- Holds up one side of a plastic body shell on a mobile robot; 4,000 a year.
- Datum: inner face of the chassis rim, and the top of the floor plate at its foot. The rim is 4 mm steel, 37 mm high, and straight here.
- The shell has two lugs with 6.6 mm holes, 27 mm inboard of the rim's face and 210 mm apart. Their undersides are 154 mm above the floor plate.
- An electrical box stands 7 mm from the rim, up to 33 mm high.
- Someone may lean a hand on the shell: 300 N down, possibly all on one bracket.
- The robot is short of mass in hand, so weight counts.

The lugs sit far above the rim and a little inboard, which suggests a plain angle. It is laser cut from 5 mm S355 and bent once, 234 mm long. The upright starts 6 mm above the floor plate, and the flange reaches 43 mm inboard under both lugs, with an M5 thread for each. Two M5 threads low in the upright, 90 mm apart, take screws through the rim. At 5 mm thick the upright passes the electrical box.

Most of the upright carries little, so a 184 x 84.5 mm window leaves a 25 mm leg at each end and saves 0.6 kg. The hand's load acts 24.5 mm from the upright's middle: 300 x 24.5 = 7,350 N mm. A hand right above one lug loads mostly the leg under it. One leg of 25 x 5 mm has a section modulus of 104 mm³, so it sees up to 71 MPa, a fifth of the steel's yield strength of 355 MPa.

The model, in OpenSCAD:

```openscad
// Shell bracket. Stands inside the rim and carries a shell's lugs.
//
// The rim's inner face lies at x = 393, the top of the floor plate at z = 30, and the bracket's middle at y = 0.

$fn = 96;
eps = 0.01;

HALF_W = 407;
SILL_Z = 88;
WAIST_Z = 188;
WALL = 4;
LUG_X = 366;
LUG_YS = [140, 350];
RIM_INSET = 10;
RIM_T = 4;
RIM_TOP = 67;
RIM_X = HALF_W - RIM_INSET;
BRACKET_T = 5;
BRACKET_YS = [128, 362];
BRACKET_SCREWS = [[200, 47], [290, 47]];
BRACKET_Z = 36;
BRACKET_R = 10;
BRACKET_LEG = 25;

module disc(d, z0, z1, spots = [[0, 0]]) {
    for (p = spots)
        translate([p[0], p[1], min(z0, z1)])
            cylinder(d = d, h = abs(z1 - z0));
}

// A rectangle from the origin with its far corner rounded.
module round_corner(w, h, r) {
    hull() {
        square([w, h - r]);
        square([w - r, h]);
        translate([w - r, h - r]) circle(r);
    }
}

// The section of a bent sheet, w by h outside, with inner bend radius r.
module folded(w, h, t, r) {
    difference() {
        round_corner(w, h, r + t);
        translate([-eps, -eps])
            round_corner(w - t + eps, h - t + eps, r);
    }
}

module rounded_rectangle(w, h, r) {
    offset(r = r) square([w - 2 * r, h - 2 * r], center = true);
}

web = RIM_X - RIM_T - BRACKET_T / 2;
top = WAIST_Z - WALL - BRACKET_T / 2;
mid = (BRACKET_YS[0] + BRACKET_YS[1]) / 2;
length = BRACKET_YS[1] - BRACKET_YS[0];

difference() {
    translate([LUG_X - 16, 0, BRACKET_Z])
        rotate([90, 0, 0])
            linear_extrude(length, center = true)
                folded(web + BRACKET_T / 2 - (LUG_X - 16),
                       top + BRACKET_T / 2 - BRACKET_Z,
                       BRACKET_T, BRACKET_R);

    rotate([90, 0, 90])
        linear_extrude(HALF_W) {
            translate([0, (RIM_TOP + top - 3 * BRACKET_R) / 2])
                rounded_rectangle(length - 2 * BRACKET_LEG, top - 3 * BRACKET_R - RIM_TOP, 15);
            for (p = BRACKET_SCREWS)
                translate([p[0] - mid, p[1]]) circle(2.5);
        }

    disc(5, SILL_Z, WAIST_Z, [for (y = LUG_YS) [LUG_X, y - mid]]);
}
```
